- Inner filling of a right-angle mains adapter. It fixes three wires and their solder joints before the outer PVC body is moulded over it at 15 MPa.
- Datum: where the plug's axis meets the upright socket's axis.
- Above: the socket's anchor plate, 21 x 12.4 mm, with its underside 7.4 mm up.
- In front: the contact housing's cap, 21 x 13.1 mm, with its rear face 10.6 mm forward. Two small shelves on it reach 7 mm back between the wires.
- Inside: three pin tails 2 mm thick, with solder eyes at 7 mm either side, 1.2 mm forward and 0.1 mm up, and on the middle, 2 mm back and 1.7 mm up. Bare wire reaches 9.3 mm from the middle. The insulated wires are 2.6 mm thick and leave the cap at 7 mm either side, 0.1 mm up, and on the middle, 4.1 mm up; the outer two cross to the opposite pins.
- Outside: the body is 24.6 mm wide, 15.8 mm high and 15.8 mm deep at its neck, and must hold fast to this part.
- A snagged cord puts 2 N m on the anchor plate.
- 250 V between wires; 200,000 a year.

Loose wires would shift under the body's melt, so this first shot closes round them at once. It is the same kind of PVC as the body, and is moulded in place between the anchor plate and the cap.

A column 12 mm deep stands under the plate, and an arm 12.2 mm high runs forward to the cap. Both are 20.6 mm wide. That covers the outermost bare wire by 1 mm, and leaves the body a wall of about 2 mm.

A solid column would cool slowly. Slots 1.8 mm wide and 9 mm high run 6.7 mm in from each flank at the back, and a second pair opens in the top of the arm. The body fills them and is keyed there. A window of 2.2 x 1.4 mm joins the two rear slots, so the body's flanks are tied to each other through the core.

The tool parts on the middle plane; the slots taper by 0.6° a side so that they release.

The model, in CadQuery:

```python
"""Premould. The brief's datum is at z = AXIS_Z, 8.3 mm above the origin; forward, to the cap, is -y."""

from math import radians, sin, tan
import cadquery as cq

PITCH, EARTH_OFF = 14, 4
POLES = [(-PITCH / 2, -EARTH_OFF / 2), (0, EARTH_OFF / 2), (PITCH / 2, -EARTH_OFF / 2)]
LEFT, EARTH, RIGHT = range(3)
DRAFT = 0.6
NOSE_L = 18.5
SHOULDER_Y = -16.5
SHOULDER_H = 16.6
HEEL_R = 3.2
AXIS_Z, FACE_Y = SHOULDER_H / 2, SHOULDER_Y - NOSE_L
RECESS_DEEP = 16.5
SHROUD_Z = 20.3
SHROUD_H = 19
ANCHOR_DEEP = 4.6
FLOOR = SHROUD_H - RECESS_DEEP
PIN_T = 2
NECK_W, COLLAR_Y, COLLAR_L, PIN_R = 2.4, -7.6, 2, 0.25
EYE_W, EYE_R = 6, 2.5
EYE, EARTH_EYE = (0.8, -14.4), (0, -12.8)  # line's and neutral's are set back from the wires that pass them
EYES = [EYE, EARTH_EYE, EYE]
FACE_SKIN = 2.2
HOUSING_L = 20.2
PLAY = 0.1
CAP_T = 2
SHELF_W, SHELF_T, SHELF_L, SHELVES = 2.4, 1.1, 7, [(0, 2.1), (0, -1.9)]
CAP_Y = FACE_Y + FACE_SKIN + HOUSING_L
CORE_D, WIRE_D, WIRE_UP, WIRE_BEND, CROSS_Y = 1.4, 2.6, 2.1, 4, -7.7
HOOK_L, SOLDER_D, SOLDER_L = 2.4, 3, 3
LINE_WAY, NEUTRAL_WAY, EARTH_WAY = [(0.4, -5.2, 3.7), (-3.6, -3.6, 5.6)], [(3.2, -3.6, 8.4)], [(-1.4, -2.8, 12.4)]
WIRE_AT = [(x, z + WIRE_UP) for x, z in POLES]
PREMOULD_W, PREMOULD_H, PREMOULD_D, PREMOULD_BEVEL, PREMOULD_R = 20.6, 12.2, 12, 4.2, 1
KEY_W, KEY_H, KEY_X, KEYS = 1.8, 9, 3.6, [(3.6, 8.5), (-8.2, 15.5)]
TIE_W, TIE_H, TIE_Z = 1.4, 2.2, 4.9


def pin_tail(pole):
    """A collar that the shroud closes round, and a solder eye on a neck that keeps the heat off."""
    (x, y), eye = POLES[pole], EYES[pole]
    root = SHROUD_Z + FLOOR

    def side(s):
        neck, rim, top = s * NECK_W / 2, eye[0] + s * EYE_W / 2, COLLAR_Y + COLLAR_L
        return [
            (rim, top),
            (rim, COLLAR_Y),
            (neck, COLLAR_Y),
            (neck, eye[1] + EYE_W / 2),
            (rim, eye[1] + NECK_W / 2),
            (rim, eye[1] - EYE_W / 2),
        ]

    eye_top = root + eye[1] + NECK_W
    return (
        cq.Workplane("YZ", origin=(x, y, root))
        .polyline(side(1)[::-1] + side(-1))
        .close()
        .extrude(PIN_T / 2, both=True)
        .edges("|X")
        .filter(lambda e: e.Center().z < eye_top)
        .fillet(EYE_R)
        .edges("|X")
        .filter(lambda e: e.Center().z > eye_top)
        .fillet(PIN_R)
    )


def shelves():
    """They keep the three wires apart where these cross."""
    return (
        cq.Workplane("ZX", origin=(0, CAP_Y + CAP_T, AXIS_Z))
        .pushPoints([(z, x) for x, z in SHELVES])
        .slot2D(SHELF_W, SHELF_T, 90)
        .extrude(SHELF_L, taper=DRAFT)
    )


def bent_path(points, r):
    """Straight runs between the points, with bends of radius r."""
    edges, start = [], points[0]
    for before, corner, after in zip(points, points[1:], points[2:]):
        u, v = (before - corner).normalized(), (after - corner).normalized()
        half = u.getAngle(v) / 2
        a, b = corner + u * (r / tan(half)), corner + v * (r / tan(half))
        middle = corner + (u + v).normalized() * (r / sin(half) - r)
        edges += [cq.Edge.makeLine(start, a), cq.Edge.makeThreePointArc(a, middle, b)]
        start = b
    edges.append(cq.Edge.makeLine(start, points[-1]))
    return cq.Wire.assembleEdges(edges)


def link(pin, contact, way):
    """A wire from the cap, insulated to the end of its way. From there its bare end is hooked through a pin's eye and soldered."""
    x, z = WIRE_AT[contact]
    start = cq.Vector(x, CAP_Y, AXIS_Z + z)
    eye = cq.Vector(POLES[pin][0], POLES[pin][1] + EYES[pin][0], SHROUD_Z + FLOOR + EYES[pin][1])
    through = cq.Vector((-1 if pin == LEFT else 1) * (PIN_T + CORE_D - 2 * PLAY) / 2, 0, 0)

    run = [start, cq.Vector(x, CROSS_Y, start.z), *[cq.Vector(*p) for p in way]]
    wire = cq.Workplane("XZ", origin=start.toTuple()).circle(WIRE_D / 2).sweep(bent_path(run, WIRE_BEND))

    end, heading = run[-1], (run[-1] - run[-2]).normalized()
    hook = [end, end + heading * (CORE_D / 2), eye - through, eye + through, eye + through - cq.Vector(0, 0, HOOK_L)]
    core = (
        cq.Workplane(cq.Plane(origin=end.toTuple(), normal=heading.toTuple()))
        .circle(CORE_D / 2)
        .sweep(bent_path(hook, CORE_D / 2 + PLAY))
    )

    # the solder
    solder = cq.Workplane("YZ", origin=eye.toTuple()).circle(SOLDER_D / 2).extrude(SOLDER_L / 2, both=True)
    return wire.union(core).union(solder)


def make_line_wire():
    """Line is left in the shroud and right in the nose: it dips under the lower shelf."""
    return link(LEFT, RIGHT, LINE_WAY)


def make_neutral_wire():
    """Neutral runs level between the shelves."""
    return link(RIGHT, LEFT, NEUTRAL_WAY)


def make_earth_wire():
    """Earth passes over the upper shelf."""
    return link(EARTH, EARTH, EARTH_WAY)


def first_inserts():
    """What the first shot closes round: the pins' tails, the wires, and the cap's shelves."""
    return [
        *[pin_tail(pole) for pole in (LEFT, EARTH, RIGHT)],
        make_line_wire(),
        make_neutral_wire(),
        make_earth_wire(),
        shelves(),
    ]


def premould_outside():
    low, top = AXIS_Z - PREMOULD_H / 2, SHROUD_Z - ANCHOR_DEEP

    # the column under the anchor
    above = (
        cq.Workplane("XY", origin=(0, 0, top))
        .box(3 * PREMOULD_W, 3 * PREMOULD_D, 2 * ANCHOR_DEEP, centered=(True, True, False))
    )
    half_column = (
        cq.Workplane("YZ")
        .moveTo(-PREMOULD_D / 2, low)
        .lineTo(PREMOULD_D / 2 - HEEL_R / 2, low)
        .tangentArcPoint((HEEL_R / 2, HEEL_R / 2))
        .lineTo(PREMOULD_D / 2, SHROUD_Z)
        .lineTo(-PREMOULD_D / 2, SHROUD_Z)
        .close()
        .extrude(PREMOULD_W / 2, taper=DRAFT)
        .cut(above)
        .faces(">X")
        .edges("not (>Z or <Y)")
        .fillet(PREMOULD_R)
    )
    column = half_column.union(half_column.mirror("YZ"))

    # the arm behind the cap, with draft to both sides of a mould line at x = 0
    w, h, fall = PREMOULD_W, PREMOULD_H, tan(radians(DRAFT))
    half = [
        (w / 2, -h / 2 + fall * w / 2),
        (w / 2, h / 2 - PREMOULD_BEVEL),
        (w / 2 - PREMOULD_BEVEL, h / 2 - fall * (w / 2 - PREMOULD_BEVEL)),
    ]
    arm = (
        cq.Workplane("XZ", origin=(0, CAP_Y + CAP_T, AXIS_Z))
        .polyline([(0, -h / 2), *half, (0, h / 2), *[(-x, y) for x, y in half[::-1]]])
        .close()
        .extrude(CAP_Y + CAP_T)
        .edges("|Y")
        .filter(lambda e: abs(e.Center().x) > 1)
        .fillet(PREMOULD_R)
    )

    # slots core it out, and key the body
    slots = (
        cq.Workplane("YZ", origin=(-PREMOULD_W / 2, 0, 0))
        .pushPoints(KEYS)
        .slot2D(KEY_H, KEY_W, 90)
        .extrude(PREMOULD_W / 2 - KEY_X, taper=DRAFT)
    )

    # the body's flanks are tied through this window
    window = (
        cq.Workplane("YZ")
        .center(KEYS[0][0], TIE_Z)
        .slot2D(TIE_H, TIE_W, 90)
        .extrude(KEY_X, both=True)
    )
    return column.union(arm).cut(slots).cut(slots.mirror("YZ")).cut(window)


def make_premould():
    premould = premould_outside()
    for insert in first_inserts():
        premould = premould.cut(insert)
    return premould


result = make_premould()
```
